A robot's wheel must pull off by hand, while the piece that carries it stays on the shaft at a pull of 90 N. Distances run inward from the wheel's open face. The 4 mm steel shaft ends at 0.2 mm, in a point that narrows to 2.4 mm over the last 1.2 mm; two flats, 3 mm apart, run to shoulders at 11 mm, and a groove of 3.2 mm diameter lies from 17.8 to 19.7 mm. The piece passes a 9 mm hole in the body's wall, whose outside is at 10.5 mm, and a greased bearing wall stands at 19.95 mm. The wheel offers four 7 mm square sockets, centred 5 mm to each side of the axis both ways, 8 mm deep and straight for the first 2.8 mm. It brings 33 N sideways and up to 0.2 N m. The body can be opened for repair. Make 40,000 a year.

Two holds of different strength are asked for: a friction fit toward the wheel and a positive snap toward the shaft. One ABS moulding is to give both.

Two hollow studs, 7.03 mm square, plug into diagonal sockets with 0.03 mm of squeeze. They are 5 mm long, and the last 2.2 mm taper to lead in. A plate 20 mm square, with the two unused corners cut away, joins them; it is 1.4 mm thick with a raised rim.

The 8 mm hub slides on the flats with 0.04 mm of play. It ends in two fingers, 1.25 mm thick, whose barbs reach 0.4 mm into the groove. Spreading them strains the roots by 1.5 × 1.25 × 0.4 / 7² = 1.5%, which ABS takes. At 90 N the barbs bear with 90 / 1.85 = 49 MPa, about the yield, and that only while they stay fully in the groove. The pull acts 0.9 mm inside each finger's middle and so spreads it. With a section of 1 mm⁴ and ABS at 2200 MPa, that alone gives 45 × 0.9 × 7² / (2 × 2200 × 1) = 0.45 mm, more than the barb's reach. Friction on the groove's flank must hold the finger in, with a coefficient of 1.5 × 0.9 / 7 = 0.19; grease from the bearing wall may leave only 0.1. The finger then spreads by 0.45 × (1 − 0.1 / 0.19) = 0.21 mm, and the 0.19 mm of barb left in the groove bears with 49 × 0.4 / 0.19 = 103 MPa, twice the yield. So with grease in the groove the piece as drawn misses the 90 N. The groove's outer flank must be undercut by 15°, and the barbs' faces must lean alike, to hook behind it. The pull then presses the fingers inward with tan 15° = 0.27 of its force, more than the 0.19 needed, even without friction. The barbs' inner edges stay where they are, so that they still drop in, and the wheel floats by 0.4 × tan 15° = 0.1 mm more. The 49 MPa still needs a test, with grease in the groove. The barbs drop in 0.2 mm before the hub meets the shoulders, and the wheel floats by that much. The core pin for the flats runs on between the fingers and forms the barbs' catching faces.

CAD program (CadQuery, mm):

```python
"""Joint piece. The face that meets the wheel is z = 0, and the hub runs inward, toward -z.
Sizes named _X count outward from the robot's middle, where that face is at WHEEL_X."""

import cadquery as cq
from math import radians, sqrt, tan

EDGE_R = 0.5
DRAFT, RIB_DRAFT, SHUT_OFF = 1, 0.5, 3  # SHUT_OFF: the lean of the faces on which a mould's halves shut
SOCKET = 7
SOCKET_PITCH = 10
SHAFT_D = 4
FLATS = 3
FLATS_PLAY = 0.04
GROOVE_X = 35.8
GROOVE_WIDTH = 1.9
WHEEL_X = 55.5
PLATE, PLATE_THICK, PLATE_R, RIM_WIDTH, RIM_HEIGHT = 20, 1.4, 2, 1.2, 0.8
HUB_D, HUB_X = 8, 44.5
STUD = SOCKET + 0.03
STUD_LENGTH = 5
STUD_GRIP = 2.8
STUD_WALL = 1.2
HUB_TURN, FINGER_THICK, BARB, BARB_LAND = 45, 1.3, 0.4, 0.8
BARB_PLAY = 0.2  # the barbs drop into the groove so far before the hub stops on the flats' shoulders
FINGER_X, CATCH_X = GROOVE_X + 0.1, GROOVE_X + GROOVE_WIDTH - BARB_PLAY  # the fingers' tips and their barbs' faces, inside the body
BARB_HALF = (FLATS + FLATS_PLAY) / 2 - (HUB_X - CATCH_X) * tan(radians(SHUT_OFF))  # the socket narrows between the fingers to the barbs' width


def rib(x0, x1, y0, y1, root, tip, draft=RIB_DRAFT):
    """A drafted block or pocket, full size at the height root."""
    return (
        cq.Workplane("XY", origin=((x0 + x1) / 2, (y0 + y1) / 2, root))
        .rect(abs(x1 - x0), abs(y1 - y0))
        .extrude(tip - root, taper=draft)
    )


def boss(x, y, d, root, tip, draft=RIB_DRAFT):
    """A drafted boss or cored hole, of diameter d at the height root."""
    return cq.Workplane("XY", origin=(x, y, root)).circle(d / 2).extrude(tip - root, taper=draft)


def plate_outline(height, inset=0):
    """The joint piece's plate: a square with two opposite corners cut away."""
    half = PLATE / 2 - inset
    cut = inset * (sqrt(2) - 1)
    points = [(half, half), (cut, half), (-half, -cut), (-half, -half), (-cut, -half), (half, cut), (half, half)]
    outline = cq.Sketch().polygon(points).vertices().fillet(PLATE_R - inset)
    return cq.Workplane("XY", origin=(0, 0, height)).placeSketch(outline)


def hub_socket():
    """For the shaft's flats, which carry the torque and have no draft; the shaft's point leads in. It runs on between the fingers, down to their barbs."""
    flat = (FLATS + FLATS_PLAY) / 2
    sections = [
        cq.Workplane("XY", origin=(0, 0, z))
        .rect(2 * half, 2 * (across + (z - catch) * tan(radians(RIB_DRAFT))))
        .val()
        for z, half in ((catch, BARB_HALF), (hub_end, flat), (0, flat))
    ]
    socket = cq.Workplane(obj=cq.Solid.makeLoft(sections, True))
    return socket.rotate((0, 0, 0), (0, 0, 1), HUB_TURN)


hub_end, catch, tip, stud_at = HUB_X - WHEEL_X, CATCH_X - WHEEL_X, FINGER_X - WHEEL_X, SOCKET_PITCH / 2
across = (SHAFT_D + FLATS_PLAY) / 2

# hollowed to the shaft's radius, it bears on the groove's flank across its whole width
barb = (
    rib(-BARB_HALF, BARB_HALF, 0, across + 0.2, catch, tip, 0)
    .cut(boss(0, -BARB, SHAFT_D, catch, tip, 0))
    .cut(boss(0, -BARB, SHAFT_D, catch - BARB_LAND, tip, -20))
)

hub = boss(0, 0, HUB_D, -PLATE_THICK, tip)
# inside the body the hub ends in two fingers; with the shells apart, they can be spread
hub = hub.cut(rib(-HUB_D, HUB_D, -across, across, tip, hub_end))
for side in (1, -1):
    hub = hub.cut(rib(-HUB_D, HUB_D, side * (across + FINGER_THICK - 0.05), side * HUB_D, tip, hub_end))
hub = hub.union(barb).union(barb.rotate((0, 0, 0), (0, 0, 1), 180))

joint = (
    plate_outline(0)
    .extrude(-PLATE_THICK - RIM_HEIGHT, taper=DRAFT)
    .edges("<Z")
    .fillet(EDGE_R)
    .cut(plate_outline(-PLATE_THICK - RIM_HEIGHT, RIM_WIDTH).extrude(RIM_HEIGHT))
    .union(hub.rotate((0, 0, 0), (0, 0, 1), HUB_TURN))
    .edges(cq.selectors.BoxSelector((-PLATE, -PLATE, -PLATE_THICK - 0.01), (PLATE, PLATE, -PLATE_THICK + 0.01)))
    .fillet(PLATE_THICK / 2)  # the roots of hub and rim
)

stud = cq.Sketch().rect(STUD, STUD).vertices().fillet(0.8)
studs = [(stud_at, stud_at), (-stud_at, -stud_at)]
grip = cq.Workplane("XY").pushPoints(studs).placeSketch(stud).extrude(STUD_GRIP)
lead_in = (
    cq.Workplane("XY", origin=(0, 0, STUD_GRIP))
    .pushPoints(studs)
    .placeSketch(stud)
    .extrude(STUD_LENGTH - STUD_GRIP, taper=6)
)
joint = joint.union(grip).union(lead_in)

half = SOCKET / 2 - STUD_WALL
for at in (stud_at, -stud_at):
    hollow = rib(at - half, at + half, at - half, at + half, STUD_LENGTH, 0, DRAFT)
    joint = joint.cut(hollow.edges("not >Z").fillet(STUD_WALL / 2))

result = joint.cut(hub_socket())
```
